- Drives the sideways rack of a microscope stage. At least 65 mm of scan must take no more than four turns and feel smooth.
- Datum: the shaft's axis, at the top of the thrust washer.
- Shaft: a knurled 4.04 mm seat, 2.8 mm long, rising from a 4.97 mm shoulder at height 0. The pinion must not slip on it.
- Thrust washer: nylon, bore 5.3 mm, outside 10 mm.
- Rack: brass, normal module 0.5, pressure angle 20°, for a right-handed 18° helix. It lies at heights 0.5 to 3, with its pitch line 4.47 mm from the axis.
- Room: 12 mm across; the carriage slides past at height 3.
- Load: 60 N mm when somebody turns on against the end stop.
- Make 800 a year, for greased running at 5 to 40 °C.

A pitch radius of 4.47 mm at module 0.5 and 18° means 17 teeth. That is above the 15 or so at which undercutting starts with this slant. One turn feeds 2π x 4.47 = 28.1 mm, so 65 mm takes 2.3 turns.

Each pinion tooth meets the rack on every turn, a rack tooth only once a stroke, so the pinion gets the harder metal. It is 42CrMo4 bar bought at 30 HRC, which needs no hardening afterwards that could warp the teeth. The blank is turned with a reamed 4 mm bore, and the teeth are hobbed on that bore so that they run true to the shaft. A black finish follows.

The bore is 0.04 mm under the shaft's knurled seat, for a press fit. The teeth are 2.5 mm high over a 0.3 mm boss. At 7.5 mm across, the boss is smaller than the 7.7 mm root circle: it lets the hob run out and keeps tooth edges off the nylon. The teeth are 0.02 mm thinner than half the pitch, for running play.

CAD program (FreeCAD, mm):

```python
"""X pinion. Origin on the shaft's axis, at the pinion's top; the top of the thrust washer is at z = -2.8."""

import FreeCAD as App
import Part
from FreeCAD import Vector
from math import acos, atan, cos, degrees, pi, radians, sin, tan

MODULE, PRESSURE_ANGLE, HELIX, BACKLASH = 0.5, 20, 18, 0.02  # the pinions are right-handed
FACE_MODULE = MODULE / cos(radians(HELIX))
FACE_PRESSURE = atan(tan(radians(PRESSURE_ANGLE)) / cos(radians(HELIX)))
TOOTH_PITCH = pi * FACE_MODULE
X_TEETH = 17
X_PINION_H = 2.8
X_PINION_BORE = 4
X_BOSS_D = 7.5
BOSS_H = 0.3


def polar(r, angle):
    return Vector(r * cos(radians(angle)), r * sin(radians(angle)), 0)


def pinion_outline(teeth):
    """Involute outline in the face, with a tooth on +x."""
    pitch_r = FACE_MODULE * teeth / 2
    base_r, root_r, tip_r = pitch_r * cos(FACE_PRESSURE), pitch_r - 1.25 * MODULE, pitch_r + MODULE

    def half_tooth(r):
        roll = acos(min(1, base_r / r))
        return degrees((TOOTH_PITCH / 2 - BACKLASH) / (2 * pitch_r) + tan(FACE_PRESSURE) - FACE_PRESSURE - tan(roll) + roll)

    curves = []
    for i in range(teeth):
        at, step = 360 * i / teeth, 360 / teeth
        start, end = [
            [polar(r, at + side * half_tooth(r)) for r in (root_r, base_r, pitch_r, tip_r)]
            for side in (-1, 1)
        ]
        curves += [
            Part.LineSegment(start[0], start[1]),
            Part.Arc(start[1], start[2], start[3]),
            Part.Arc(start[3], polar(tip_r, at), end[3]),
            Part.Arc(end[3], end[2], end[1]),
            Part.LineSegment(end[1], end[0]),
            Part.Arc(end[0], polar(root_r, at + step / 2), polar(root_r, at + step - half_tooth(root_r))),
        ]
    return Part.Wire([c.toShape() for c in curves])


def twist(teeth, rise):
    """Degrees by which a pinion's teeth wind over a rise."""
    return degrees(rise * tan(radians(HELIX)) / (FACE_MODULE * teeth / 2))


def pinion(teeth, foot, top):
    """Helical teeth between two heights; at z = 0 a tooth would lie on +x."""
    height = top - foot
    spine = Part.makePolygon([Vector(0, 0, 0), Vector(0, 0, height)])
    helix = Part.makeHelix(360 * height / twist(teeth, height), height, FACE_MODULE * teeth / 2)
    sweep = Part.BRepOffsetAPI.MakePipeShell(spine)
    sweep.setAuxiliarySpine(helix, True, 0)
    sweep.add(pinion_outline(teeth))
    sweep.build()
    sweep.makeSolid()
    place = App.Placement(Vector(0, 0, foot), App.Rotation(Vector(0, 0, 1), twist(teeth, foot)))
    return sweep.shape().transformed(place.toMatrix())


boss = Part.makeCylinder(X_BOSS_D / 2, BOSS_H, Vector(0, 0, -X_PINION_H))
wheel = boss.fuse(pinion(X_TEETH, BOSS_H - X_PINION_H, 0))
bore = Part.makeCylinder(X_PINION_BORE / 2, 3 * X_PINION_H, Vector(0, 0, -2 * X_PINION_H))

result = wheel.cut(bore)
Part.show(result)
```
